We need the member that joins the front and rear posts along the top left edge of an open switchgear frame, 740 deep. Both posts are 32 x 32 x 4 angle with their heels at the outer corners, and they are welded to it. Corner gussets, also welded on, reach 120 from each corner.

Measure from the top front outer corner. A cross tie lies under the top face and takes one M6 countersunk screw, 80 back and 19 inward. An upright and its gusset lie against the inside of the side face and take two more, 386 and 533 back and 18 down. A 25 wide stay is welded against the same inside face, centred 133 back. Nothing may stand proud of the top or side, because the cubicle walls are close.

When the unit is lifted by its top corners, allow 930 N down at the upright. Indoor use, 500 a year.

The posts are 32 x 4 angle, so the same section lets all faces run flush round the corner. I saw it from S235 angle, 740 long. The side leg is mitred at 45° over its 32 width, to meet a post cut the same way. The top leg keeps its length.

The gussets leave 500 free. With all the load at the middle, the moment is 930 N x 500 / 4 = 116 N m. An angle loaded along one leg also bends sideways. With that, the section modulus through the countersunk hole is about 670 mm³, which gives 174 MPa against a yield of 235.

The three holes are 6.6 with a 13.5 countersink from outside, so the screw heads lie flush in the 4 mm wall. Zinc plating follows once the side frame is welded.

The model, in FreeCAD:

```python
"""Left top stringer. The origin is on the top outer edge at mid length, 370 behind the front corner; X runs inward, Y down and Z to the back."""

import FreeCAD as App
import Part
from FreeCAD import Vector

SIDES = (-1, 1)
CLEAR = {3: 3.4, 4: 4.5, 5: 5.5, 6: 6.6, 8: 9, 10: 11, 12: 13.5}  # clearance holes
SUNK_M6 = 13.5  # countersink for ISO 10642
WIDTH = 580
DEPTH = 740
LEG = 32
WALL = 4
TIE_BOLT_X = 271
TOP_BOLT_Y = 80
UPRIGHT_SCREWS, UPRIGHT_SCREW_Z = (386, 533), 18


def sunk_holes(shape, direction, *centres):
    """For countersunk screws M6, through a leg of an angle from its outside."""
    for centre in centres:
        shape = shape.cut(Part.makeCylinder(CLEAR[6] / 2, WALL, centre, direction))
        shape = shape.cut(Part.makeCone(SUNK_M6 / 2, SUNK_M6 / 2 - WALL, WALL, centre, direction))
    return shape


def mitred_angle(length):
    low, high = [s * length / 2 for s in SIDES]
    corners = [Vector(0, 0, low), Vector(0, LEG, low + LEG), Vector(0, LEG, high - LEG), Vector(0, 0, high)]
    block = Part.Face(Part.makePolygon(corners + corners[:1])).extrude(Vector(LEG, 0, 0))
    return block.cut(Part.makeBox(LEG, LEG, length, Vector(WALL, WALL, low)))


side = -1

stringer = mitred_angle(DEPTH)
stringer = sunk_holes(stringer, Vector(0, 1, 0), Vector(WIDTH / 2 - TIE_BOLT_X, 0, side * (DEPTH / 2 - TOP_BOLT_Y)))
stringer = sunk_holes(stringer, Vector(1, 0, 0), *[Vector(0, UPRIGHT_SCREW_Z, side * (DEPTH / 2 - y)) for y in UPRIGHT_SCREWS])

result = stringer
Part.show(result)
```
